- Top plate of a three-column robot: it ties the columns, hangs three air cylinders and is the floor of the control box.
- Positions repeat every 120 degrees; y points from the centre to a column.
- Columns: M8 threads at y = 332, x = ±15 and ±45.
- Cylinders: M20 neck with an 84 mm flange below, at (0, 240).
- Pipe: 19 mm across at (48, 289); it must not touch.
- Cover posts: M5 at (±84, 334).
- Grommets for 10 mm holes at (76, 310), (76, 325) and (0, 302); an M14 exhaust fitting at (-76, 305).
- Circuit boards, valve blocks, an air distributor, a dump valve, a connector panel, a rail and two earth lugs screw down from above with M3 and M4. A mains cable gland is M16 x 1.5.
- Box walls: inner faces 360.5 mm from the centre at the columns, 270.4 mm between them.
- Load: 482 N per cylinder, and 2.2 kN in an end stop.
- 20 a year.

The end stop sets the thickness. From one column to the line through the other two is 498 mm, and the cylinder pulls 92 mm from its column: 2,200 x 92 x 406/498 = 165 N m. A 200 mm strip of 6 mm plate, less the 21 mm hole, sees 154 MPa. That is under the yield of 5052-H32, about 193 MPa. A 4 mm plate would see 346.

Six millimetres also hold a full M4 thread, so the equipment screws straight into the plate, with no nuts underneath.

The outline and all clearance holes are one laser cut. The edge stays 1 mm inside the walls. The necks and pipes get 21 mm holes, which leaves 1 mm all round the pipe. The M3, M4 and gland threads are then drilled and tapped in a jig.

The part in CadQuery (millimetres):

```python
"""Deck."""

import math
import cadquery as cq

AXES = {"A": 0, "B": 120, "C": 240}  # rear, left, right
CLEAR = {3: 3.4, 4: 4.5, 5: 5.5, 6: 6.6, 8: 9.0}
PROFILE_T = 40
SLOT_PITCH = 30
COLUMN_Y = 312
COLUMN_MID = COLUMN_Y + PROFILE_T / 2
INNER, OUTER = SLOT_PITCH / 2, SLOT_PITCH * 1.5  # a column's M8 threads, from its middle
DECK_T = 6
BOX_Y = 362
BOX_SHORT = 210
BOX_R = 10
SKIN = 1.5
BOX_PLAY = 1
BOX_LONG_Y = BOX_Y / 2 + BOX_SHORT / 2 * math.sin(math.radians(60))
POST_X = 84
POST_Y = 334
CYLINDER_Y = 240
NECK_D = 20
SHAFT_Y = 289
PIPE_X = 48
GROMMET_HOLE, GROMMETS = 10, [(76, 310), (76, 325), (0, 302)]  # upper tube, lower tube, sensor's lead
EXHAUST_AT = (-76, 305)  # each manifold blows out under the deck, beside its column
MANIFOLD_Y = 186
MANIFOLD_SCREWS = [(-55, -9), (55, 9)]
DISTRIBUTOR_SCREW_R = 14
DISTRIBUTOR_SCREWS = [150, 270]
DRIVER_HOLES = (100, 40)
DRIVER_Y = 110
CONTROLLER_HOLES = (88, 88)
PANEL_TURN = -60
PANEL_Y = BOX_LONG_Y - SKIN - BOX_PLAY
PANEL_SCREWS, PANEL_SCREW_Y = (-90, 90), 17
INLET_D = 14
DUMP_Y = 190
DUMP_SCREWS = [(-16.5, -10.5), (16.5, 10.5)]
RAIL_Y = -212
RAIL_SCREW = 85
CORD_AT = (-175, 190)
GLAND_THREAD = 16
EARTHS = [(-190, 85), (-207, 85)]


def about(angle, x, y):
    a = math.radians(angle)
    return (x * math.cos(a) - y * math.sin(a), x * math.sin(a) + y * math.cos(a))


def polar(radius, angle):
    return about(angle, radius, 0)


def corners_of(size):
    return [(i * size[0] / 2, j * size[1] / 2) for i in (-1, 1) for j in (-1, 1)]


CORES = (-OUTER, -INNER, INNER, OUTER)


def on_axes(*points):
    return [about(angle, x, y) for angle in AXES.values() for x, y in points]


def deck_blank(inset):
    """The box seen from above, so far inside its outer faces, as a plate."""
    half = BOX_SHORT / 2 - inset * math.tan(math.radians(30))
    return (
        cq.Workplane("XY")
        .polyline(on_axes((half, BOX_Y - inset), (-half, BOX_Y - inset)))
        .close()
        .extrude(DECK_T)
        .edges("|Z")
        .fillet(BOX_R + SKIN - inset)
    )


POSTS = on_axes((-POST_X, POST_Y), (POST_X, POST_Y))
DRIVER_SPACERS = on_axes(*[(x, DRIVER_Y + y) for x, y in corners_of(DRIVER_HOLES)])
SPACERS = DRIVER_SPACERS + corners_of(CONTROLLER_HOLES)
DECK_M4 = [
    *on_axes(*[(x, MANIFOLD_Y + y) for x, y in MANIFOLD_SCREWS]),
    *[polar(DISTRIBUTOR_SCREW_R, angle) for angle in DISTRIBUTOR_SCREWS],
    *[about(PANEL_TURN, x, PANEL_Y - PANEL_SCREW_Y) for x in PANEL_SCREWS],
    *[about(PANEL_TURN, x, DUMP_Y + y) for x, y in DUMP_SCREWS],
    (-RAIL_SCREW, RAIL_Y),
    (RAIL_SCREW, RAIL_Y),
    *EARTHS,
]
# Threads are cut at their nominal diameter.
DECK_HOLES = {
    CLEAR[8]: on_axes(*[(x, COLUMN_MID) for x in CORES]),
    CLEAR[5]: POSTS,
    NECK_D + 1: on_axes((0, CYLINDER_Y), (PIPE_X, SHAFT_Y)),
    GROMMET_HOLE: on_axes(*GROMMETS),
    INLET_D + 0.5: on_axes(EXHAUST_AT),
    4: DECK_M4,
    3: SPACERS,
    GLAND_THREAD: [CORD_AT],
}

deck = deck_blank(SKIN + BOX_PLAY)
for d, points in DECK_HOLES.items():
    deck = deck.faces(">Z").workplane(origin=(0, 0, DECK_T)).pushPoints(points).hole(d)

result = deck
```
